In a single-use syringe filter this part carries a 29 mm membrane, 0.12 mm thick, which tears at about 1 bar if unsupported, and leads filtrate into a needle hub (ISO 80369-7 male slip: tip 3.925 to 3.990 mm, 6 % taper, 7.5 mm or longer) with at most 0.15 mL of space on the way. Heights being from the membrane's underside, a clear polycarbonate cover presses the membrane at radii 13.5 to 14.3 mm, has a trap for weld flash at radii 14.3 to 14.6 (up to +1.15), is joined permanently at its flat face at +0.8 (radii 14.6 to 15.6), and lands its skirt (radii 15.6 to 16.0) at +0.1; a band moulded on later grips radius 16.0 down to −0.75, then 15.0 down to −1.45, and its tool centres the stack on this part. Pressure is 7 bar in use and 21 bar in proof, one autoclaving at 121 °C precedes use, and 2,000,000 are needed a year.

The cover is polycarbonate, so this part is too: the two can be welded, and it bears 121 °C. It is injection moulded in a straight pull, which leaves the cone without a seam.

Eighteen concentric grooves, 0.5 mm wide with 0.2 mm crests between, keep the membrane's spans short. Four channels drain them into the bore, which ends under a pad so that the membrane can't sag into it. Grooves, channels and bore hold 0.11 mL.

A 0.2 mm bead melts into the membrane's edge. A 0.3 mm ridge on the rim melts to form the weld, and the ledge at +0.1 stops the skirt. The disc thickens from 2.1 mm to 3.4 mm at the neck, where bending is high and the channels are deep.

The cone is 3.98 mm at its tip and 8.5 mm long; a 1.95 mm bore leaves it a 1 mm wall. A drafted boss below the shoulder centres the stack in the band's tool.

The part in FreeCAD (millimetres):

```python
"""Outlet half. As sealed and welded; as moulded, the bead and the energy director still stand.

The origin is on the axis, 0.6 above the membrane's underside, and the cone points to -Z.
The ring is the band that is moulded on later, and the inlet half is the cover.
"""

from math import radians, sin, tan
import FreeCAD as App
import Part
from FreeCAD import Vector

OUTLET_L = 15.8
DRAFT = tan(radians(2))
OPEN_R = 13.5  # 5.7 cm2 of filter area
SEAT_Z, SEAT_R, SEAT_BLEND = -0.6, 14.6, 0.2  # the membrane's seat
BEAD_R, BEAD_W, BEAD_H = 13.8, 0.3, 0.2  # sealing bead on the seat; a hot die melts all of it into the pores
RING_H = 4.5
RING_OPEN_R = 14
RING_LOWER_OPEN_R = 15
LIP_T = 0.9
LIP_PROUD = 0.2  # above the halves' shoulders
FLANGE_R, FLANGE_BLEND = 16, 0.3
FLANGE_Z = RING_H / 2 - LIP_T
SHOULDER_Z = RING_H / 2 - LIP_PROUD
RIM_R, RIM_Z, RIM_LEAD_IN = 15.55, 0.15, 0.15
STOP_Z = -0.5  # the skirt lands here, which ends the weld and sets the membrane's squeeze
DIRECTOR_W, DIRECTOR_H = 0.6, 0.3  # energy director on the rim
WELD_Z = RIM_Z + 0.05  # its melt covers the rim up to here, and fills the lead-in
FLASH_W, FLASH_H = 0.15, 0.4  # the skirt turns the rest inward, into the trap
TAPER = 0.06
FLOOR_T = (2.1, 3.4)  # at its edge, at the neck
BOSS_R, BOSS_DRAFT = 13.8, tan(radians(10))  # its edge stands below the shoulder, and centres it in the ring's mould
TIP_D, TIP_EDGE = 3.98, 0.25
CONE_L = 8.5
NECK_D, NECK_SLOPE_L, NECK_BLEND = 5, 0.5, 1.5
NECK_Z = CONE_L + NECK_SLOPE_L - OUTLET_L
BORE_D = 1.95  # 2.1 nominal, less for a 1 mm wall at the tip
BORE_DRAFT = tan(radians(0.5))
BORE_Z, BORE_BLEND = SEAT_Z - 0.5, 0.3  # it ends under a pad that carries the membrane
GROOVES, GROOVE_PITCH = 18, 0.7
GROOVE_W, GROOVE_FLOOR, GROOVE_DEPTH = 0.5, 0.2, 0.2
CHANNELS, CHANNEL_FLOOR = 4, 0.4  # as wide as the grooves
CHANNEL_DEPTHS = (1.1, 0.25)  # on the axis, in the outermost groove

AXIS = Vector(0, 0, 1)


def ring_seat(side):
    """Outline (r, z) that a half shares with the ring, from the joint to the shoulder; side 1 is the inlet, -1 the outlet."""
    open_r = RING_OPEN_R if side == 1 else RING_LOWER_OPEN_R
    return [
        (FLANGE_R, STOP_Z),
        (FLANGE_R + DRAFT * (FLANGE_Z - side * STOP_Z), side * FLANGE_Z),
        (open_r + DRAFT * (SHOULDER_Z - FLANGE_Z), side * FLANGE_Z),
        (open_r, side * SHOULDER_Z),
    ]


def revolved(points, blends={}):
    """Solid of revolution from its outline (r, z); blends gives the radius of each rounded corner."""
    edges, ends = [], []
    for i, point in enumerate(points):
        neighbours = (points[i - 1], points[(i + 1) % len(points)])
        corner = Vector(point[0], 0, point[1])
        start = end = corner
        if point in blends:
            radius = blends[point]
            back, ahead = [(Vector(r, 0, z) - corner).normalize() for r, z in neighbours]
            half_angle = back.getAngle(ahead) / 2
            setback = radius / tan(half_angle)
            start, end = corner + back * setback, corner + ahead * setback
            middle = corner + (back + ahead).normalize() * (radius / sin(half_angle) - radius)
            edges.append(Part.Arc(start, middle, end).toShape())
        ends.append((start, end))
    for i, (start, _) in enumerate(ends):
        edges.append(Part.makeLine(ends[i - 1][1], start))
    face = Part.Face(Part.Wire(Part.sortEdges(edges)[0]))
    return face.revolve(Vector(0, 0, 0), AXIS, 360)


def ridge(r, z, w, h):
    """Outline (r, z) of a pointed ridge, from the outside in."""
    return [(r + w / 2, z), (r, z + h), (r - w / 2, z)]


def furrow(floor_w, depth):
    """Section of a groove or channel in the membrane's seat."""
    return [(-GROOVE_W / 2, SEAT_Z), (-floor_w / 2, SEAT_Z - depth), (floor_w / 2, SEAT_Z - depth), (GROOVE_W / 2, SEAT_Z)]


def outlet_bore():
    """The bore from the cone's tip to its round end."""
    end = (BORE_D / 2 - BORE_DRAFT * (OUTLET_L + BORE_Z), BORE_Z)
    return revolved([(0, -OUTLET_L), (BORE_D / 2, -OUTLET_L), end, (0, BORE_Z)], {end: BORE_BLEND})


def channel():
    """One radial channel, which falls from the outermost groove into the bore."""
    sections = []
    for r, depth in zip((0, OPEN_R - GROOVE_W / 2), CHANNEL_DEPTHS):
        points = [Vector(r, y, z) for y, z in furrow(CHANNEL_FLOOR, depth)]
        sections.append(Part.makePolygon(points + points[:1]))
    return Part.makeLoft(sections, True, True)


as_moulded = False

tip = (TIP_D / 2, -OUTLET_L)
edge_z, middle_z = (SEAT_Z - t for t in FLOOR_T)
neck_foot = (NECK_D / 2 + DRAFT * (middle_z - NECK_Z), middle_z)
boss = [(BOSS_R + BOSS_DRAFT * (edge_z + SHOULDER_Z), edge_z), (BOSS_R, -SHOULDER_Z)]
seat_edge = (SEAT_R, SEAT_Z)
if as_moulded:
    rim = [
        (RIM_R, RIM_Z - RIM_LEAD_IN), (RIM_R - RIM_LEAD_IN, RIM_Z),
        *ridge((SEAT_R + RIM_R) / 2, RIM_Z, DIRECTOR_W, DIRECTOR_H), (SEAT_R, RIM_Z)]
    bead = ridge(BEAD_R, SEAT_Z, BEAD_W, BEAD_H)
else:
    rim = [(RIM_R, WELD_Z), (SEAT_R - FLASH_W, WELD_Z), (SEAT_R, WELD_Z - FLASH_H)]
    bead = []

# Cone, neck, disc, flange, rim and seat
half = revolved(
    [
        (0, SEAT_Z), (0, -OUTLET_L), tip, ((TIP_D + TAPER * CONE_L) / 2, CONE_L - OUTLET_L), (NECK_D / 2, NECK_Z), neck_foot,
        *boss, *reversed(ring_seat(-1)), (RIM_R, STOP_Z), *rim, seat_edge, *bead,
    ],
    {
        tip: TIP_EDGE,
        neck_foot: NECK_BLEND,
        boss[0]: FLANGE_BLEND, boss[1]: FLANGE_BLEND, ring_seat(-1)[2]: FLANGE_BLEND,
        seat_edge: SEAT_BLEND,
    })

# Concentric grooves; the narrow crests between them carry the membrane
for k in range(GROOVES):
    groove_r = OPEN_R - GROOVE_W / 2 - k * GROOVE_PITCH
    half = half.cut(revolved([(groove_r + x, z) for x, z in furrow(GROOVE_FLOOR, GROOVE_DEPTH)]))

# Radial channels, which cross over the bore's end and open into it
for k in range(CHANNELS):
    half = half.cut(channel().rotated(Vector(0, 0, 0), AXIS, k * 360 / CHANNELS))
half = half.cut(outlet_bore())

# The channels lie midway between the x and y axes
result = half.rotated(Vector(0, 0, 0), AXIS, 180 / CHANNELS)
Part.show(result)
```
